Rotor shaft of an 850 W servo motor, 6,000 a year. Stations in mm behind the mounting face:

- Output: taper 1:10, 16 across at -18, 28 long; thread M10 x 1.25 to the tip at -58; key 5 x 5 x 22 centred at -33.
- Oil seal for a 25 mm shaft, -11 to -5.
- Front bearing 25 x 52 x 15, from 1 to 16, locates the shaft both ways; its inner ring is 33.6 outside. It goes on from the front, with a 25 x 1.2 retaining ring before it.
- Rotor core: bore 30 H6, from 44.1 to 167.9, between two 3 mm brass plates bored 29.98 JS7. No key. They go on from the rear.
- Rear bearing 20 x 47 x 14, from 198 to 212.
- Encoder coupling: a tongue 3.85 wide enters the rear end, at 216, by 2.5.
- Loads: 490 N across at -46, 98 N along the axis, 15.2 N m.

At the collar, 490 N × 32.5 mm bends the 16 mm section with 40 MPa, and the torque adds 19 MPa in shear; the keyway's end sees about as much. Plain C45 carries that. A 3 mm fillet eases the corner.

The diameters rise from both ends to a 34 mm collar between the bearings, so each piece slides on from its own side to a stop. The front bearing stops at a 31 mm shoulder, low enough to leave its seal free. In front of it the seal runs on 24.95, so the bearing passes over that surface without scoring it. Plain C45, at about 200 HB, is too soft there: the seal's lip would wear a groove in it and leak. So from -11 to -5 the surface is induction-hardened to at least 45 HRC, about 1 mm deep, then plunge-ground to Ra 0.2 to 0.8, without feed marks.

The core's seat is ground to 30.03 js6, which makes the core 0.01 to 0.04 tight and the brass plates 0.03 to 0.07. Bearing seats and taper are ground too, with relief grooves at the bearing shoulders for the wheel.

It is turned from bar, hardened at the seal's track and ground on its centres. The 4 mm coupling slot, 3 deep, cuts through the rear centre, so it is milled last.

The part in FreeCAD (millimetres):

```python
"""Shaft."""

import math
import FreeCAD as App
import Part
from FreeCAD import Vector

LEAD_IN = 0.5
FRONT_BEARING, FRONT_BEARING_AT = (25, 52, 15, 33.6), 1  # 6205
REAR_BEARING, REAR_BEARING_AT = (20, 47, 14, 28.6), 198  # 6204
BEARING_PRESS = 0.01
FRONT_BEARING_END, REAR_BEARING_END = FRONT_BEARING_AT + FRONT_BEARING[2], REAR_BEARING_AT + REAR_BEARING[2]
CLIP_GROOVE_D = 23.9
CLIP_GROOVE_W = 1.3
TIP_AT, TIP_THREAD, TIP_PITCH, TIP_RELIEF_D, TIP_CENTRE = -58, 10, 1.25, 8.2, 4
TAPER_D, TAPER_AT, TAPER_L, TAPER = 16, -18, 28, 0.1
COLLAR_D, COLLAR_AT, COLLAR_FILLET = 24.95, -13.5, 3  # seal's track, -11 to -5: induction-hardened to at least 45 HRC, plunge-ground to Ra 0.2 to 0.8
KEY_W, KEYWAY_W, KEY_L, KEY_FLOOR, KEY_AT, KEY_ANGLE = 5, 4.98, 22, 4.3, -33, 225  # P9 keyway
SHOULDER_D, SHOULDER_END, STOP_D, CORE_SEAT_D, NECK_D = 31, 30, 34, 30.03, 26
RELIEF_W, RELIEF_DEPTH = 2, 0.25
STUB_D, SHAFT_END, REAR_CENTRE, SLOT_W, SLOT_DEPTH = 16, 216, 4.25, 4, 3  # the centre hole only nicks the slot's edges, 0.2 deep at the mouth
STACK_AT, LAMINATION_T, LAMINATIONS = 46, 0.5, 240
STACK_L = LAMINATIONS * LAMINATION_T
ROWS = 3
MAGNET_L = 40
MAGNET_PLAY = 0.2
HOLDER_T = 1.3
ROW_PITCH = MAGNET_L + 2 * MAGNET_PLAY + HOLDER_T
CORE_L = ROWS * ROW_PITCH - HOLDER_T
CORE_AT = STACK_AT + (STACK_L - CORE_L) / 2
END_PLATE_T = 3


def lean(length, angle):
    return length * math.tan(math.radians(angle))


def section(points):
    """Half of a round piece, through (radius, z) or (radius, z, corner radius)."""
    vertices = [Vector(p[0], 0, p[1]) for p in points]
    corners = []
    for i, (p, v) in enumerate(zip(points, vertices)):
        if len(p) == 3:
            radius = p[2]
            back = (vertices[i - 1] - v).normalize()
            ahead = (vertices[(i + 1) % len(vertices)] - v).normalize()
            half = back.getAngle(ahead) / 2
            reach = radius / math.tan(half)
            middle = v + (back + ahead).normalize() * (radius / math.sin(half) - radius)
            corners.append([v + back * reach, middle, v + ahead * reach])
        else:
            corners.append([v])
    edges = []
    for corner, following in zip(corners, corners[1:] + corners[:1]):
        if len(corner) == 3:
            edges.append(Part.Arc(*corner).toShape())
        edges.append(Part.makeLine(corner[-1], following[0]))
    return Part.Face(Part.Wire(edges))


TAPER_END, TAPER_SMALL_D = TAPER_AT - TAPER_L, TAPER_D - TAPER * TAPER_L
FRONT_JOURNAL_D, REAR_JOURNAL_D = FRONT_BEARING[0] + BEARING_PRESS, REAR_BEARING[0] + BEARING_PRESS
CORE_SEAT_AT, CORE_SEAT_END = CORE_AT - END_PLATE_T, CORE_AT + CORE_L + END_PLATE_T + 1
TIP_RELIEF_W = 2 * TIP_PITCH
SHAFT_GROOVES = [(TIP_RELIEF_D, TAPER_END - TIP_RELIEF_W, TIP_RELIEF_W), (CLIP_GROOVE_D, FRONT_BEARING_AT - CLIP_GROOVE_W, CLIP_GROOVE_W),
                 (FRONT_BEARING[0] - 2 * RELIEF_DEPTH, FRONT_BEARING_END - RELIEF_W, RELIEF_W),
                 (REAR_BEARING[0] - 2 * RELIEF_DEPTH, REAR_BEARING_AT, RELIEF_W)]


def shaft_contours(stock=0):
    """The shaft from each end up to its stop collar, as (radius, z), with stock on the ground faces."""
    small, collar, front, core, rear = (d / 2 + stock for d in (TAPER_SMALL_D, COLLAR_D, FRONT_JOURNAL_D, CORE_SEAT_D, REAR_JOURNAL_D))
    thread, shoulder, stop, neck, stub = (d / 2 for d in (TIP_THREAD, SHOULDER_D, STOP_D, NECK_D, STUB_D))
    groove, journal_end = FRONT_BEARING_AT - CLIP_GROOVE_W / 2, REAR_BEARING_END + LEAD_IN
    return ([(thread - 1, TIP_AT), (thread, TIP_AT + 1), (thread, TAPER_END), (small, TAPER_END), (TAPER_D / 2, TAPER_AT - 2 * stock / TAPER),
             (TAPER_D / 2, COLLAR_AT, COLLAR_FILLET), (collar - LEAD_IN, COLLAR_AT), (collar, COLLAR_AT + 2 * LEAD_IN), (collar, groove - 0.2), (front, groove + 0.2),
             (front, FRONT_BEARING_END), (shoulder, FRONT_BEARING_END), (shoulder, SHOULDER_END), (stop, SHOULDER_END + stop - shoulder), (stop, CORE_SEAT_AT)],
            [(stub - LEAD_IN, SHAFT_END), (stub, SHAFT_END - LEAD_IN), (stub, journal_end), (rear - LEAD_IN, journal_end), (rear, REAR_BEARING_END),
             (rear, REAR_BEARING_AT), (neck, REAR_BEARING_AT), (neck, CORE_SEAT_END), (core - LEAD_IN, CORE_SEAT_END), (core, CORE_SEAT_END - 2 * LEAD_IN),
             (core, CORE_SEAT_AT)])


def key_outline(width):
    """The key's outline on its floor, lengthwise along the shaft, facing +x."""
    r, straight = width / 2, (KEY_L - width) / 2
    low, high = KEY_AT - straight, KEY_AT + straight
    a, b = Vector(KEY_FLOOR, -r, low), Vector(KEY_FLOOR, -r, high)
    c, d = Vector(KEY_FLOOR, r, high), Vector(KEY_FLOOR, r, low)
    return Part.Face(Part.Wire([
        Part.makeLine(a, b),
        Part.Arc(b, Vector(KEY_FLOOR, 0, high + r), c).toShape(),
        Part.makeLine(c, d),
        Part.Arc(d, Vector(KEY_FLOOR, 0, low - r), a).toShape(),
    ]))


ORIGIN, AXIS = Vector(0, 0, 0), Vector(0, 0, 1)

front, rear = shaft_contours()
shaft = section([(0, TIP_AT + lean(TIP_CENTRE / 2, 60)), (TIP_CENTRE / 2, TIP_AT), *front, *rear[::-1],
                 (REAR_CENTRE / 2, SHAFT_END), (0, SHAFT_END - lean(REAR_CENTRE / 2, 60))]).revolve(ORIGIN, AXIS, 360)
for d, z, width in SHAFT_GROOVES:
    groove = section([(d / 2, z), (STOP_D, z), (STOP_D, z + width), (d / 2, z + width)])
    shaft = shaft.cut(groove.revolve(ORIGIN, AXIS, 360))
keyway = key_outline(KEYWAY_W).extrude(Vector(KEY_W, 0, 0))
keyway.rotate(ORIGIN, AXIS, KEY_ANGLE)
shaft = shaft.cut(keyway)
slot = Part.makeBox(2 * STUB_D, SLOT_W, SLOT_DEPTH, Vector(-STUB_D, -SLOT_W / 2, SHAFT_END - SLOT_DEPTH))
shaft = shaft.cut(slot)

result = shaft.removeSplitter()
Part.show(result)
```
